Ceiling lamps and sun from above disturb the infrared receiver in our floor robot. Please design the lid that keeps this light out.

It lies on a round lens that passes infrared, 17.3 mm across at its flat top. In the middle of that top is a conical hollow, 9.6 mm wide at the mouth, with 45 degree walls and 4.5 mm deep. The hollow's wall works as a mirror only where air touches it, so leave nearly all of it free. The lid is glued to the lens, and must find its own centre, as it is placed by hand.

The lens top is 83.5 mm above the floor and the robot runs under furniture at 95 mm, so the lid is the first thing to scrape. We need 50,000 a year.

An opaque ABS disc of the lens's own diameter, 17.3 mm, shades the whole top and leaves no ledge. It is moulded, 1.5 mm thick, which brings the robot to 85 mm and leaves 10 mm under the furniture. The upper edge has a 0.5 mm radius, so that it slides along a low rail.

For centring I use the hollow that is already there. A 45 degree boss under the disc, 9.4 mm wide at its root, enters the 9.6 mm mouth with 0.1 mm of play a side. It is only 0.5 mm deep, so the other 4 mm of the cone keep their air and go on reflecting. The boss does not hold the lid: that is done by a thin line of glue on the flat ring round the mouth, which is 3.85 mm wide. It is laid near the outer edge, as glue that creeps into the hollow would spoil the mirror there. The boss is hidden once the lid is on, which makes its end face the place for the gate.

The part in FreeCAD (millimetres):

```python
"""Turret cap. Keeps light from above off the receiver."""

import FreeCAD as App
import Part
from FreeCAD import Vector

HEIGHT = 85  # over the turret
TURRET_D = 17.5
TURRET_Z = HEIGHT
TURRET_CAP_T = 1.5
CONE_R = 4.8

foot = TURRET_Z - TURRET_CAP_T
cap = Part.makeCylinder((TURRET_D - 0.2) / 2, TURRET_CAP_T, Vector(0, 0, foot))
cap = cap.makeFillet(0.5, [e for e in cap.Edges if e.CenterOfMass.z > TURRET_Z - 0.01])

tip = CONE_R - 0.6
peg = Part.makeCone(tip, tip + 0.5, 0.5, Vector(0, 0, foot - 0.5))  # centres it in the cone

result = cap.fuse(peg).removeSplitter()
Part.show(result)
```
